The cutting deck of a mower hinges on two M20 bolts that stick inward from the track frames. This part fits over each bolt and is what the deck turns on.

Measured inward from the frame's inner face:
- The deck's bronze bush, 25 mm bore and 20 mm long, lies from 89 to 109 mm.
- The deck may float 1.5 mm sideways each way.
- A 37 mm washer and a nut close the inner end. The bolt is tightened to 20 kN, and the part is clamped by it.
- Load: at worst the whole deck, 930 N, on one bush.
- The deck turns only when the cutting height is set.

We build 200 mowers a year, with two of these in each.

The sleeve must be a journal at one end and a stiff strut at the other, so it is stepped. It is 110.5 mm long with a 21 mm bore. The inner 23 mm is turned to 24.92 mm for the bush, and the rest is 32 mm across. The step on one side and the washer on the other give the deck its 1.5 mm each way.

The bolt's 20 kN is hardest on the journal's chamfered end, 103 mm² in area: 194 MPa. S235 would be close to yield, so I use S355 tube.

At the frame, 930 N at 99 mm makes 92 N m, or 40 MPa of bending on the end face. The clamping presses there with 49 MPa, so the joint stays closed and the bolt isn't bent back and forth.

It is turned from tube and blackened, which adds almost nothing to the journal.

CAD program (CadQuery, mm):

```python
"""Pivot sleeve. z runs outward from its inner end, under the washer, to the frame's inner face at z = 110.5."""

import cadquery as cq

TRACK_Y = 432
SPACER_BORE = 21
SLEEVE_D = 32
BEAM_W = 146
DECK_HALF = 270
PIVOT_BUSH = (25, 32, 20)

DECK_PLAY = 1.5  # each side, for the coat and the tolerance of the welded deck and frames
PIVOT_L = PIVOT_BUSH[2]
PIVOT_START = DECK_HALF - PIVOT_L - DECK_PLAY
PIVOT_SLEEVE_L = TRACK_Y - BEAM_W / 2 - PIVOT_START
PIVOT_SLEEVE = [(SPACER_BORE / 2, PIVOT_SLEEVE_L), (SLEEVE_D / 2 - 0.5, PIVOT_SLEEVE_L), (SLEEVE_D / 2, PIVOT_SLEEVE_L - 0.5), (SLEEVE_D / 2, PIVOT_L + 2 * DECK_PLAY),
                (PIVOT_BUSH[0] / 2 - 0.04, PIVOT_L + 2 * DECK_PLAY), (PIVOT_BUSH[0] / 2 - 0.04, 0.5), (PIVOT_BUSH[0] / 2 - 0.54, 0), (SPACER_BORE / 2, 0)]

result = cq.Workplane("XZ").polyline(PIVOT_SLEEVE).close().revolve(360, (0, 0, 0), (0, 1, 0))
```
